Eight small blocks per robot hold a thin round cover under a 6 mm aluminium lid, which makes 88 a year. Seen from the cover's axis and the lid's underside, the cover's inner face has a radius of 172 mm and a 5 mm hole for an M4 screw 7 mm below the lid, while the lid has an M4 thread 163 mm out along that screw's line and 8 mm to one side. Half the cover weighs 0.4 kg, hangs from four blocks, and is taken off from outside now and then for service indoors.

Two screws at right angles have to pass each other in a small block. I cut its outline from 12 mm 6061-T6 plate by laser, then drill both holes and tap the side one; a 4.5 mm hole is too narrow for the laser in plate this thick.

The outer edge follows the 172 mm radius, so the thin cover lies flat on it and is not bent by its screw. A block 16 mm deep and 28 mm wide holds both holes. The upright one is 4.5 mm for a screw into the lid; the level one is tapped M4 right through, 5 mm above the block's lower face.

Their axes are 8 mm apart sideways, which leaves 3.7 mm of metal between them. The metal thread stands up to repeated removal of the cover, and the block stays on the lid meanwhile.

The part in CadQuery (millimetres):

```python
"""Drum lug. The origin lies on the cover's axis, level with the block's lower face, so the lid's underside is at z = 12; the cover's screw runs along x."""

import math
import cadquery as cq

DRUM_D = 350
DRUM_T = 3
LUG_W, LUG_L, LUG_T, LUG_SCREW = 28, 16, 12, (163, 8)

DRUM_IN = DRUM_D / 2 - DRUM_T
DRUM_SCREW_Z = LUG_T / 2 - 1
Y_MIN, Y_MAX = 3 - LUG_W / 2, 3 + LUG_W / 2

blank = (
    cq.Workplane("XY")
    .moveTo(DRUM_IN - LUG_L, Y_MIN)
    .lineTo(math.sqrt(DRUM_IN**2 - Y_MIN**2), Y_MIN)
    .threePointArc((DRUM_IN, 0), (math.sqrt(DRUM_IN**2 - Y_MAX**2), Y_MAX))
    .lineTo(DRUM_IN - LUG_L, Y_MAX)
    .close()
    .extrude(LUG_T)
    .edges("|Z")
    .fillet(2)
)

result = (
    blank
    .copyWorkplane(cq.Workplane("XY", origin=(0, 0, LUG_T)))
    .pushPoints([LUG_SCREW])
    .hole(4.5)
    .copyWorkplane(cq.Workplane("YZ", origin=(DRUM_IN, 0, DRUM_SCREW_Z)))
    .hole(4)
)
```
